- Insulates the two live terminals of a flat heater from the earthed steel plate that covers it.
- Datum: the plate's outer face, midway between the terminals.
- The plate is 1.52 thick, with two 14.5 holes 24 apart. Its edge is 14 from the line of terminals.
- The terminals are M4 studs that rise 10 above the plate, each with a 5.5 flange that reaches 0.3 into the plate's thickness.
- On each go a 2 mm nut that clamps the heater's end to the plate, then a ring lug and a second nut, which need 6.5 mm of stud together.
- A lagging cover lies 12.9 above the plate and must not touch the terminals.
- 220 V to the plate; 55 V between terminals, but 220 V if this heater's ribbon breaks, since the oven's four heaters lie in series; up to 320 °C.
- Each oven has four heaters with one block apiece: 2400 a year.

At 320 °C under a clamping nut, plastics are out. Steatite insulates, doesn't creep, and can be pressed and fired to shape. That asks for one pressing direction, straight walls and chamfered edges, and 2400 a year justify the die.

The base is 20 × 44 × 2.5. Two 14 mm spigots fill the plate's holes and keep the studs central, so a flange stays 4.5 from the steel, or 3.8 with all play to one side. Each has a 4.8 hole and a recess 6.5 wide and 1 deep that clears the flange. Base, clamping nut, lug and second nut use 9 of the stud's 10 mm.

Between the terminals stands a wall 4 thick and 16 wide. It stops a turned lug from reaching its neighbour. It is 12 high, 2 above the studs, so sagging lagging rests on ceramic.

The part in OpenSCAD (millimetres):

```openscad
// Post block.

$fn = 96;

T_CABINET = 1.52;
CLEAR_M4 = 4.5;
POST_Y = 12;
POST_FLANGE = 5.5;
POST_BLOCK_WIDTH = 20;
POST_BLOCK_LENGTH = 44;
POST_BLOCK_HEIGHT = 2.5;
POST_SPIGOT = 14;
POST_BARRIER = 4;
POST_BARRIER_HEIGHT = 12;  // the barrier stands 2 higher than the posts
eps = 0.01;

posts = [[0, -POST_Y], [0, POST_Y]];

// Upright cylinder with an optional chamfer around its lower end.
module boss(diameter, start, end, bottom = 0) {
    translate([0, 0, start + bottom])
        cylinder(d = diameter, h = end - start - bottom);
    if (bottom > 0)
        translate([0, 0, start])
            cylinder(d1 = diameter - 2 * bottom, d2 = diameter, h = bottom + eps);
}

// Rounded slab with optional chamfers around its lower and upper faces.
module slab(width, height, radius, start, end, bottom = 0, top = 0) {
    hull()
        for (x = [-1, 1], y = [-1, 1])
            translate([x * (width / 2 - radius), y * (height / 2 - radius), 0]) {
                translate([0, 0, start + bottom])
                    cylinder(r = radius, h = end - start - bottom - top);
                translate([0, 0, start])
                    cylinder(r = radius - max(bottom, top), h = end - start);
            }
}

module insulator() {
    difference() {
        union() {
            slab(POST_BLOCK_WIDTH, POST_BLOCK_LENGTH, 5, 0, POST_BLOCK_HEIGHT, bottom = 0.5, top = 0.5);
            // parts the posts, and keeps the lagging off them
            slab(POST_BLOCK_WIDTH - 4, POST_BARRIER, 1.5, POST_BLOCK_HEIGHT - 1, POST_BARRIER_HEIGHT, top = 0.5);
            for (p = posts)
                translate(p)
                    boss(POST_SPIGOT, -T_CABINET, 1, bottom = 0.3);
        }
        for (p = posts)
            translate(p) {
                boss(CLEAR_M4 + 0.3, -T_CABINET - eps, POST_BLOCK_HEIGHT + eps);
                boss(POST_FLANGE + 1, -T_CABINET - eps, 1 - T_CABINET);
            }
    }
}

insulator();
```
